A rail trolley's wheel leg hangs from a box beam. This part joins the beam to the upright web that carries the wheel hub.

Positions are x from the track's middle and z above the wheel's flange tips, in mm.
- Beam: Ø6 dowels at (510, 625) and (292.5, 625), the outer one in a level slot in the beam, which takes up the spacing error; M8 bolts at (537, 572), (270, 572) and (537, 472); an M8 locating pin's stud at (297, 603).
- Web: its edge lies against the part, centred on x = 648, from z 128 to 435. M6 threads at z 145 to 410, every 53 (the rear web has none at 198); Ø4 dowels at z 171.5 and 383.5.
- Room: the beam's top plate starts at z = 642, the wheel's back face at x = 680.
- Load: 810 N upward at the wheel, at x = 783 at worst.
- Any part must fit any web, although dowel spacing varies by about 0.15.
- Outdoor use; 24 a year, serving left and right, front and rear.

All the interfaces lie in one plane, so a flat plate does the job: 8 mm 6061-T6, laser cut, with the dowel holes reamed, the dowel slot milled and the locating pin's M8 thread tapped afterwards. Every hole goes right through, so the plate can be turned over and one piece serves all four corners.

At the screw hole at z = 198 the plate is 71 wide, with its middle at x = 629. The wheel's load bends it there by 810 N × 0.154 m = 125 N·m, which gives about 21 MPa. The leg widens upward from there to the beam.

The beam's dowels sit above the plate's top edge, so each gets a rounded ear of 12 mm radius. The ears end at z = 637, 5 below the beam's top plate.

The lower web dowel has a reamed hole. The upper one has an upright slot, 4.04 wide, with 1 mm of room each way: it holds the angle and takes up the spacing error. A window between the beam bolts removes weight.

CAD program (FreeCAD, mm):

```python
"""Long cheek. It is drawn flat: x is the brief's x, y is the brief's z, and the thickness runs along the program's z."""

import FreeCAD as App
import Part
from FreeCAD import Vector

FIT = 0.04  # a sliding fit's clearance, off the shaft
DOWEL_FLOAT = 1  # of two dowels far apart one stands in a milled slot, with this much room each way along their line
UPPER_SLOT, LOWER_SLOT = (50, 545, 572), (290, 545, 472)  # the beam's slots for the M8 bolts: from x, to x, height; only the heights are used here
LEG_BOLTS = [(537, UPPER_SLOT[2]), (270, UPPER_SLOT[2]), (537, LOWER_SLOT[2])]
CHEEK_T = 8
KNEE = (665, 437)
FOOT_Z = 128
CHEEK_TOP = [(250, 550), (250, 617), (315, 617), (332, 600), (575, 600), KNEE]
CHEEK_BELLY = [(505, 455), (430, 455)]
LONG_CHEEK_WINDOW = [(288, 562), (288, 548), (420, 481), (520, 481), (520, 562)]
GAUGE_PIN = (297, 603)
METRE_GAUGE = 217.5
LEG_DOWEL_D = 6
LEG_DOWEL_X = 510
LEG_DOWEL_Z = 625
EAR_R = 12
LEG_DOWEL_HOLES = [(LEG_DOWEL_X - k * METRE_GAUGE, LEG_DOWEL_Z) for k in range(3)]  # the beam's three places; this plate uses two at a time, the outer pair for standard gauge, the inner pair for metre gauge
LEG_DOWELS = LEG_DOWEL_HOLES[:2]
WEB_X = 654
WEB_T = 12
WEB_MID = WEB_X - WEB_T / 2
WEB_BOLTS = [145 + 53 * k for k in range(6)]
WEB_DOWELS, WEB_DOWEL_D = [sum(WEB_BOLTS[:2]) / 2, sum(WEB_BOLTS[-2:]) / 2], 4  # they fix the web on the long cheek
CLEAR = {3: 3.4, 4: 4.5, 5: 5.5, 6: 6.6, 8: 9, 12: 13}


def pierce(d, spots):
    """Cutters for round holes through the plate."""
    return [Part.makeCylinder(d / 2, CHEEK_T, Vector(x, y, 0)) for x, y in spots]


def rounded(corners, radius):
    """A plate with rounded corners."""
    points = [Vector(x, y, 0) for x, y in corners]
    plate = Part.Face(Part.makePolygon(points + points[:1])).extrude(Vector(0, 0, CHEEK_T))
    upright = [e for e in plate.Edges if abs(e.CenterOfMass.z - CHEEK_T / 2) < 0.01]
    return plate.makeFillet(radius, upright)


def upright_slot(separation, d, at):
    """A plate with round ends, long in y, centred on a point."""
    x, y = at
    r, h = d / 2, separation / 2
    a, b = Vector(x + r, y - h, 0), Vector(x + r, y + h, 0)
    c, e = Vector(x - r, y + h, 0), Vector(x - r, y - h, 0)
    outline = Part.Wire([
        Part.LineSegment(a, b).toShape(),
        Part.Arc(b, Vector(x, y + h + r, 0), c).toShape(),
        Part.LineSegment(c, e).toShape(),
        Part.Arc(e, Vector(x, y - h - r, 0), a).toShape(),
    ])
    return Part.Face(outline).extrude(Vector(0, 0, CHEEK_T))


LONG_CHEEK_SLOT = (WEB_MID, WEB_DOWELS[1])  # for the web's upper dowel

cheek = rounded(CHEEK_BELLY + CHEEK_TOP + [(KNEE[0], FOOT_Z + 8), (KNEE[0] - 8, FOOT_Z), (618, FOOT_Z)], 3)
ears = [upright_slot(2 * EAR_R, 2 * EAR_R, (x, z - EAR_R)) for x, z in LEG_DOWELS]  # an ear for each dowel
cheek = cheek.multiFuse(ears).removeSplitter()

cutters = [rounded(LONG_CHEEK_WINDOW, 6)]
cutters += pierce(CLEAR[8], LEG_BOLTS)
cutters += pierce(CLEAR[6], [(WEB_MID, z) for z in WEB_BOLTS])
cutters.append(upright_slot(2 * DOWEL_FLOAT, WEB_DOWEL_D + FIT, LONG_CHEEK_SLOT))
cutters += pierce(8, [GAUGE_PIN])  # an M8 thread, at its full diameter
cutters += pierce(LEG_DOWEL_D, LEG_DOWELS)
cutters += pierce(WEB_DOWEL_D, [(WEB_MID, WEB_DOWELS[0])])

result = cheek.cut(Part.makeCompound(cutters))
Part.show(result)
```
